- Round "ear" on each side of a robot's head. It hides the two screws that hold the skull to the neck, and comes off to reach them.
- Datum: centre of the seat on the skull; the ear's axis points outward.
- Seat: flat, in a round recess of 50.6 mm diameter. The recess has a wall only in front and above, about 2 mm high at most; behind and below, the head curves away from the plane of the seat, by up to about 2.4 mm at the disc's edge.
- The hidden screws stand 7 mm in front of and behind the centre, with their heads below the seat.
- The skull offers three holes for 2.2 mm tapping screws, 16.5 mm from the centre, at 145°, 180° and 215° from the rearward direction.
- Load: only a touch or knock.
- Dry rooms. It is seen from close by and must match the white painted head.
- 40 a year.

This is a trim piece, so looks and easy removal decide it. It is printed in nylon powder and painted, which gives it the same surface as a head painted white. Turning it from bar would work too, but adds a set-up and a drilling job.

The disc is 50 mm across and leaves 0.3 mm to the wall of its recess, which places it from in front and above; the three screws keep it there. A flat back closes over the two skull screws. Behind and below, the bare head would leave an open gap of up to about 2.4 mm under this back, which shows from close by. So the skull's designer is asked for a boss under the disc before the skull is printed: 50 mm across like the disc, and built up from the head to the plane of the seat, which makes it up to about 2.4 mm high. The skull as drawn still lacks this boss. It is to be printed and painted in one with the skull, and the flat back then closes on it all round. In front a ring rises to 9 mm round a shallow dish, 4 mm thick in the middle, and the outer edge is 3 mm thick with a 1 mm radius.

The three screws pass through the raised ring. Their heads sit in 4.5 mm wells, 5.5 mm deep, so they don't show from in front or behind, though from straight beside the head one looks down on them, and 3.5 mm of nylon stays under each head.

The part in CadQuery (millimetres):

```python
"""Ear disc."""

import cadquery as cq

EAR_D = 50  # also asked for the skull's boss, on which the flat back is to close
CLEAR = {2: 2.4, 2.2: 2.6, 2.5: 2.9, 2.9: 3.3, 3: 3.4, 4: 4.5, 4.2: 4.7, 5: 5.5}


def rounded(corners):
    """The face inside corners (u, v), or (u, v, radius of its own)."""
    points = [(u, v) for u, v, *_ in corners]
    face = cq.Sketch().polygon(points + points[:1])
    for u, v, *own in corners:
        if own:
            face = face.reset().vertices(cq.selectors.NearestToPointSelector((u, v, 0))).fillet(own[0])
    return face.reset()


def turned(profile):
    """The solid of revolution about z of corners (radius, z)."""
    return cq.Workplane("XZ").placeSketch(rounded(profile)).revolve(360, (0, 0, 0), (0, 1, 0))


def make_ear_disc():
    ear = turned([(0, 0), (EAR_D / 2, 0), (EAR_D / 2, 3, 1), (20.5, 9, 2), (13.5, 9, 1.5), (9, 4, 2), (0, 4)])
    return (
        ear.faces(">Z")
        .workplane(origin=(0, 0, 0))
        .polarArray(16.5, 145, 70, 3)
        .cboreHole(CLEAR[2.2], 4.5, 9 - 3.5)
    )


result = make_ear_disc()
```
